In a drill's feed gearbox, this upright shaft takes its turning from a sliding set of three gears and passes it on to an idler. Heights are above the underside of the lower bearing.

- Bearings: two 6002 (15 x 32 x 9 mm), at 0 to 9 and 222 to 231.
- Idler: 47 teeth, module 1.75, 56 mm between axes, face from 11 to 22.
- Sliding set: its hub has an involute spline, module 1, 18 teeth, 20 degrees, and works between 76 and 173. Inside its teeth the hub's bore is 17 mm. It goes on from the top. The smallest of the three gears, 26 teeth of module 1.75, meshes from 76 to 86.
- Torque up to 10 N m, where an overload clutch slips; speed up to 420 rpm.
- Greased by hand through a hatch.
- 300 a year.

The centre distance fixes the output gear: 56 mm with 47 teeth of module 1.75 leaves 17. A gear so small has little room for a bore and key, so I cut it on the shaft, from 11 to 23, just over the idler's face. C45 is enough: 10 N m on the thinnest loaded part, 15.3 mm, makes 14 MPa of shear. Bending is worse: the tooth forces on the smallest sliding gear and on the output gear bend the shaft with up to 29 N m. That makes 80 MPa at the spline's root, 15.5 mm, and it reverses with every turn. Smooth C45 bears about 250 MPa of such bending without tiring; the notches of the spline leave about half, 125 MPa, which is still enough.

The blank is turned, 231 mm long, and the gear and the spline are hobbed on it. The spline runs from 72 to 172. Beside the gear the shaft is 19 mm thick, under the gear's root, and it drops to 15.3 mm before the spline begins. With 49 mm between the two, each hob can run out.

Above the spline, up to 212, the shaft is 15.3 mm, just below the spline's root, so the sliding set passes over it from the top. Both ends are ground to a light press fit in the bearings' inner rings. The 15.3 mm alone are no proper shoulder for the upper bearing: they stand only 0.14 mm above its seat, less than the 0.3 mm corner of its inner ring. So the shaft has a collar of 16.8 mm from 212 to 222, which makes the step 0.9 mm high and still passes through the hub's 17 mm bore.

The part in CadQuery (millimetres):

```python
"""Feed spline shaft. The underside of the lower bearing is at z = 162."""

from math import acos, cos, degrees, pi, radians, sin, tan
import cadquery as cq


def polar(r, angle):
    return r * cos(radians(angle)), r * sin(radians(angle))


RUN = 0.05
SEAT = 0.012
BACKLASH = 0.1
BEARINGS = {"6002": (15, 32, 9)}
SHELF = 171
SPLINE_M = 1
FEED_SPLINE = 18
FEED_M, FEED_FACE, FEED_SHIFT = 1.75, 10, 22
FEED_LINK = (17, 47)
FEED_LOW, FEED_HIGH, LINK_Z, FINE_Z, STEP_Z = SHELF - 9, 384, 173, 271, 336
COARSE_Z = FINE_Z - FEED_FACE - 1 - FEED_SHIFT
LINK_FACE = 12


def seat_for(bearing):
    return BEARINGS[bearing][0] + SEAT


def turned(z0, steps, edge=0.5):
    """A stepped round from z0: each step is a diameter and the z at which it ends. Both ends are chamfered."""
    points, z = [], z0
    for d, end in steps:
        points += [(d / 2, z), (d / 2, end)]
        z = end
    first, last = points[0][0], points[-1][0]
    profile = [(0, z0), (first - edge, z0), (first, z0 + edge), *points[1:-1], (last, z - edge), (last - edge, z), (0, z)]
    return cq.Workplane("XZ").polyline(profile).close().revolve(360, (0, 0, 0), (0, 1, 0))


def spline_root(teeth):
    return SPLINE_M * (teeth - 2.5)


def involute(m, teeth, backlash):
    """The root radius of teeth of 20 degrees, and three points of a flank: radius, and angle from the tooth's middle."""
    pressure, pitch = radians(20), m * teeth / 2
    base, root, tip = pitch * cos(pressure), pitch - m * 1.25, pitch + m
    at_base = (m * pi / 2 - backlash) / (2 * pitch) + tan(pressure) - pressure
    flank = [(r, degrees(at_base - tan(acos(base / r)) + acos(base / r))) for r in (base, 0.55 * base + 0.45 * tip, tip)]
    return root, flank


def teeth_on(m, teeth, z0, z1, backlash=BACKLASH):
    """Involute teeth, 2.25 modules deep, from z0 to z1; the middle of one lies on the x axis."""
    root, flank = involute(m, teeth, backlash)
    foot = flank[0][1]
    section = cq.Workplane("XY", origin=(0, 0, z0)).moveTo(*polar(root, -foot))
    for k in range(teeth):
        middle = k * 360 / teeth
        rising, falling = ([polar(r, middle + side * a) for r, a in flank] for side in (-1, 1))
        if k:
            section = section.lineTo(*polar(root, middle - foot))
        section = (
            section.lineTo(*rising[0])
            .threePointArc(rising[1], rising[2])
            .lineTo(*falling[2])
            .threePointArc(falling[1], falling[0])
            .lineTo(*polar(root, middle + foot))
        )
    return section.close().extrude(z1 - z0)


# A shaft between two 6002 bearings.
shaft = turned(FEED_LOW, [
    (seat_for("6002"), SHELF),
    (19, LINK_Z + 40),
    (spline_root(FEED_SPLINE) - 0.2, FEED_HIGH - 10),
    (16.8, FEED_HIGH),  # the upper bearing's shoulder, which passes through the hub's 17 mm bore
    (seat_for("6002"), FEED_HIGH + BEARINGS["6002"][2]),
])
spline = teeth_on(SPLINE_M, FEED_SPLINE, COARSE_Z - 4, STEP_Z - 2, backlash=RUN)
link = teeth_on(FEED_M, FEED_LINK[0], LINK_Z, LINK_Z + LINK_FACE)

result = shaft.union(spline).union(link)
```
